A hexacopter's hub is two parallel plates 23 mm apart. This is the lower one; 30 a year. Datum: hub centre, x right, y to the nose.
- Six arm tubes, 16 mm, at 30°, 90° and so on. Clamps at radii 72 and 186 have M3 screws 12.5 and 3 mm pegs 6.25 to each side of the arm's line. One more M3 on the line at 72.
- Leg sockets, 28 x 40, at (±144, ±55): M3 on 18 x 32, the 18 pointing outward at 31° to x.
- M3 on 80 x 64 for the gimbal, on 64 x 38 for a circuit board.
- Midway between arms, speed controllers 48 x 24 at radius 100, each with a plug 14 long at its outer end, come out downward; their 5 mm rivet nuts sit at 67 and 151.
- Gimbal plug 10 x 8 at (0, 53). Aerial socket at (81, -74). Hour meter read at (-81, -74). The gimbal's loom bends through the centre.
- Loads: 20 N up at radius 380 on each arm; 12.3 N m from a leg.

Almost everything asked for is a hole in a flat sheet, so I laser-cut it, which needs no tool. The two plates work as skins. A leg's 12.3 N m becomes 12.3 / 0.0238 = 517 N of push and pull; across a socket's 40 mm less two screw holes, 0.8 mm of 7075 sees about 20 MPa. Strength doesn't call for thicker sheet.

Screw holes are 3.4 mm and peg holes 3.3. The hole on each arm's line is closer, 3.2, because its screw sets the tube's angle. Controllers pass windows of 70 x 26 mm. A 44 mm hole in the middle gives the loom room to bend.

Slots 22 mm wide under the tubes, from radius 82 to 174, save weight. On the four arms beside the legs they stop at 136 to leave metal round the sockets. Further windows lighten the sectors between arms.

Left sharp, the edges of 0.8 mm sheet can cut a hand or chafe through the loom and the controllers' leads. So the outline and every window, the 44 mm hole included, have a 0.2 mm edge break on both faces, made with a hand deburrer after the laser; 0.4 mm of the edge stays straight. The smaller holes, which screws, pegs, rivet nuts, gimbal plug and aerial socket fill, stay square.

The part in CadQuery (millimetres):

```python
"""Lower plate."""

import math
import cadquery as cq

ARM_ANGLES = (90, 150, 210, 270, 330, 30)
M3_CLOSE = 3.2
M3_CLEAR = 3.4
HUB_T, PLATE_FLAT, LOBE_R, LOBE_HALF, PLATE_ROUND, WINDOW_ROUND = 0.8, 165, 195, 37, 10, 5
WINDOW_LAND = 23
EDGE_BREAK = 0.2  # on both faces, round the outline and windows, which lie open to hands and leads
SPAR_BOLT = 354
CLAMP_U = (72, 186)
CLAMP_PITCH = 25
SPAR_BOLTS = (CLAMP_U[0], SPAR_BOLT)  # both holes are drilled in one jig: the inner one clocks the spar, the outer one the motor
PEG_D = 3
PEG_PLAY = 0.3
LOOM_HOLE = 44
SPAR_SLOT_FROM, SPAR_SLOT_TO, SPAR_SLOT_W, LEG_SLOT_TO = 82, 174, 22, 136  # a slot ends sooner where a leg stands
WINDOW_SECTORS = (60, 120, 240, 300)
LOWER_WINDOW = (92, 156, 18)
LEG_WINDOW = (92, 120, 18)
UNIT_WINDOW = (126, 156, 18)
ESC_WINDOW = (74, 144, 13)
ESC_TRAY_SCREWS = (67, 151)
RIVET_D = 5
HUB_HOLE_R = 48
HUB_HOLE_D = 20
SMA_HOLE = 10
LEG_ROOT, LEG_FOOT = (144, 55), (261, 126)
LEG_SCREWS = (18, 32)
LEG_RUN = (LEG_FOOT[0] - LEG_ROOT[0], LEG_FOOT[1] - LEG_ROOT[1])
CORNERS = ((-1, -1), (-1, 1), (1, -1), (1, 1))
DAMPER_R = 32
HANGER_PITCH = 80
CORNER_ROUND = 4
POWER_BOARD_HOLES = (64, 38)
BELLY_PLUG = (10, 8)
BELLY_PLUG_Y = 53
METER_ARM = 210
METER_AT = (107, 24)
METER_WINDOW = (24, 14)
VIDEO_ARM = 330
VIDEO_AT = (107, -24)


def turned(x, y, angle):
    a = math.radians(angle)
    return (x * math.cos(a) - y * math.sin(a), x * math.sin(a) + y * math.cos(a))


def star(half_arm):
    """The corners of an outline that repeats on every arm, from those on an arm's left side, outermost first."""
    whole = [(u, -v) for u, v in reversed(half_arm)] + list(half_arm)
    return [turned(u, v, angle) for angle in sorted(ARM_ANGLES) for u, v in whole]


def plate_outline():
    neck = (PLATE_FLAT - LOBE_HALF * math.sin(math.radians(30))) / math.cos(math.radians(30))
    corners = star([(LOBE_R, LOBE_HALF), (neck, LOBE_HALF)])
    return cq.Workplane("XY").polyline(corners).close().extrude(HUB_T).edges("|Z").fillet(PLATE_ROUND)


def clamp_screws():
    return [turned(u, side * CLAMP_PITCH / 2, angle) for angle in ARM_ANGLES for u in CLAMP_U for side in (-1, 1)]


def clamp_pegs():
    return [turned(u, side * CLAMP_PITCH / 4, angle) for angle in ARM_ANGLES for u in CLAMP_U for side in (-1, 1)]


def grid(pitches):
    return [(i * pitches[0] / 2, j * pitches[1] / 2) for i, j in CORNERS]


def hanger_holes():
    return grid((HANGER_PITCH, 2 * DAMPER_R))


def leg_screws():
    """The screws of all four leg sockets, in plan; each leg leans toward its socket's x."""
    points = []
    for side, end in CORNERS:
        lean = math.degrees(math.atan2(end * LEG_RUN[1], side * LEG_RUN[0]))
        for p in grid(LEG_SCREWS):
            x, y = turned(*p, lean)
            points.append((side * LEG_ROOT[0] + x, end * LEG_ROOT[1] + y))
    return points


def hub_plate(slots_to):
    """What both hub plates share: outline, clamp holes and a slot along each spar, out to its radius."""
    plate = (
        plate_outline()
        .pushPoints(clamp_screws()).circle(M3_CLEAR / 2).cutBlind(HUB_T)
        .polarArray(SPAR_BOLTS[0], ARM_ANGLES[0], 360, len(ARM_ANGLES)).circle(M3_CLOSE / 2).cutBlind(HUB_T)
        .pushPoints(clamp_pegs()).circle((PEG_D + PEG_PLAY) / 2).cutBlind(HUB_T)
    )
    for angle, slot_to in zip(ARM_ANGLES, slots_to):
        middle = turned((SPAR_SLOT_FROM + slot_to) / 2, 0, angle)
        plate = plate.pushPoints([middle]).slot2D(slot_to - SPAR_SLOT_FROM, SPAR_SLOT_W, angle).cutBlind(HUB_T)
    return plate


def plate_windows(inner, outer, rib, sectors):
    """Lightening windows that flank the middle of those sectors, clear of the spars. sectors: angle and side."""
    reach = [s * math.tan(math.radians(30)) - WINDOW_LAND for s in (inner, outer)]
    corners = [(inner, rib), (outer, rib), (outer, reach[1]), (inner, reach[0])]
    windows = cq.Workplane("XY")
    for angle, side in sectors:
        windows = windows.polyline([turned(u, side * v, angle) for u, v in corners]).close()
    return windows.extrude(HUB_T).edges("|Z").fillet(WINDOW_ROUND)


units = ((VIDEO_ARM - 30, 1), (METER_ARM + 30, -1))
lower_sectors = [(angle, side) for angle in WINDOW_SECTORS for side in (-1, 1) if (angle, side) not in units]
leg_sectors = [(angle, side) for angle in (0, 180) for side in (-1, 1)]

esc_windows = (
    cq.Workplane("XY")
    .polarArray(sum(ESC_WINDOW[:2]) / 2, 0, 360, len(ARM_ANGLES))
    .rect(ESC_WINDOW[1] - ESC_WINDOW[0], 2 * ESC_WINDOW[2])
    .extrude(HUB_T)
    .edges("|Z").fillet(CORNER_ROUND)
)
meter_window = (
    cq.Workplane("XY")
    .center(*METER_AT)
    .rect(*METER_WINDOW)
    .extrude(HUB_T)
    .edges("|Z").fillet(2)
    .rotate((0, 0, 0), (0, 0, 1), METER_ARM)
)

plate = (
    hub_plate((SPAR_SLOT_TO, LEG_SLOT_TO, LEG_SLOT_TO) * 2)
    .cut(plate_windows(*LOWER_WINDOW, lower_sectors))
    .cut(plate_windows(*UNIT_WINDOW, units))
    .cut(plate_windows(*LEG_WINDOW, leg_sectors))
    .pushPoints([(0, 0)]).circle(LOOM_HOLE / 2).cutBlind(HUB_T)
    .cut(esc_windows)
)
for radius in ESC_TRAY_SCREWS:
    plate = plate.polarArray(radius, 0, 360, len(ARM_ANGLES)).circle(RIVET_D / 2).cutBlind(HUB_T)
plate = (
    plate
    .polarArray(HUB_HOLE_R, 0, 360, len(ARM_ANGLES)).circle(HUB_HOLE_D / 2).cutBlind(HUB_T)
    .pushPoints(leg_screws() + grid(POWER_BOARD_HOLES) + hanger_holes()).circle(M3_CLEAR / 2).cutBlind(HUB_T)
    .pushPoints([(0, BELLY_PLUG_Y)]).rect(BELLY_PLUG[0] + PEG_PLAY, BELLY_PLUG[1] + PEG_PLAY).cutBlind(HUB_T)
    .pushPoints([turned(*VIDEO_AT, VIDEO_ARM)]).circle(SMA_HOLE / 2).cutBlind(HUB_T)
    .cut(meter_window)
)

# The round hub holes are the smallest windows; all smaller holes are filled, and stay square.
rims = plate.faces("|Z").wires().filter(lambda wire: wire.Length() > 3 * HUB_HOLE_D)
result = rims.edges().chamfer(EDGE_BREAK)
```
